Eleven of these stand in a stack in each pole of a 415 V breaker and must draw in the arc, split it into twelve and cool it, which at 25 to 30 V for each short arc should exceed the 339 V phase peak. Two insulating cheeks 19 mm apart and 1.5 mm thick hold them in through slots 0.8 mm wide at 1.7 mm pitch, which run from 18.84 to 23.76 mm above the plane where the contacts meet; a baffle stands at 25.4 mm, and ribs 19.4 mm apart flank the space below the cheeks. The arc starts 2 mm to the right of the stack's middle, where a copper horn 8 mm wide rises through the foremost plates' place to a height of 13.5 mm. With three poles, the yearly number is 3.3 million.

Steel pulls the arc in because the arc's own magnetic field prefers iron to air. Mild steel sheet is cheap to blank, which matters at 3.9 million a year with thirteen in each stack, and nickel plating keeps it from rusting.

Eleven plates would make twelve arcs: 12 × 25 to 30 V = 300 to 360 V. That passes the 339 V peak only from 28.3 V for each arc; at 25 V it is 39 V short. So the stack takes thirteen, two more than the brief counts, for 14 × 25 to 30 V = 350 to 420 V, at least 11 V over the peak. At 0.6 mm thick and 1.45 mm pitch they take up 18 mm, against 17.8 mm for eleven at 0.8 mm thick and 1.7 mm pitch, and leave gaps of 0.85 mm. The cheeks' designer is asked for thirteen slots to match, 0.6 mm wide at 1.45 mm pitch, the rearmost 0.15 mm further back, so that the gaps at the stack's two ends are 0.85 mm too. The thirteen hold 11% less steel to cool the arc than eleven of 0.8 mm would. Whether that stops the current is still to be tested.

Each plate is 19 mm wide, to fit between the cheeks, and 14 mm high, ending 0.4 mm short of the baffle.

The notch is 10 mm wide at its mouth and narrows to a rounded V nearly 8 mm deep, which leads the arc inward. It is centred 2 mm to the right, in line with the contacts, and passes the horn with 1 mm at each side.

Tabs 5 mm long reach through the cheeks and end flush outside. They are 0.08 mm longer than the slots, a snug fit.

The part in build123d (millimetres):

```python
"""Splitter plate."""

from build123d import *

ARM_X = 2
PLATE_T = 0.6
PLATE_W = 19
PLATE_Y = (11, 25)
PLATE_TAB = (18.8, 23.8)
CHEEK_T = 1.5
WING_W = PLATE_W + 2 * CHEEK_T


def span(size, middle=0):
    return middle - size / 2, middle + size / 2


def winged(x, y, wing):
    """Outline of a strip with a wing at each side."""
    half = [(x[1], y[0]), (x[1], wing[0]), (WING_W / 2, wing[0]), (WING_W / 2, wing[1]), (x[1], wing[1]), (x[1], y[1])]
    return half + [(x[0] if a == x[1] else -a, b) for a, b in reversed(half)]


SPLITTER = winged(span(PLATE_W), PLATE_Y, PLATE_TAB) + [(ARM_X + x, y, 0.8) for x, y in ((-5, PLATE_Y[0]), (-5, 14), (0, 19), (5, 14), (5, PLATE_Y[0]))]


def outline(plane, points):
    with BuildSketch(plane) as sketch:
        Polygon(*[tuple(p)[:2] for p in points], align=None)
        for a, b, radius in (p for p in points if len(p) == 3):
            fillet(sketch.vertices().sort_by_distance((a, b, 0))[0], radius)
    return sketch.sketch


with BuildPart() as plate:
    extrude(outline(Plane.XY, SPLITTER), PLATE_T / 2, both=True)

result = plate.part
```
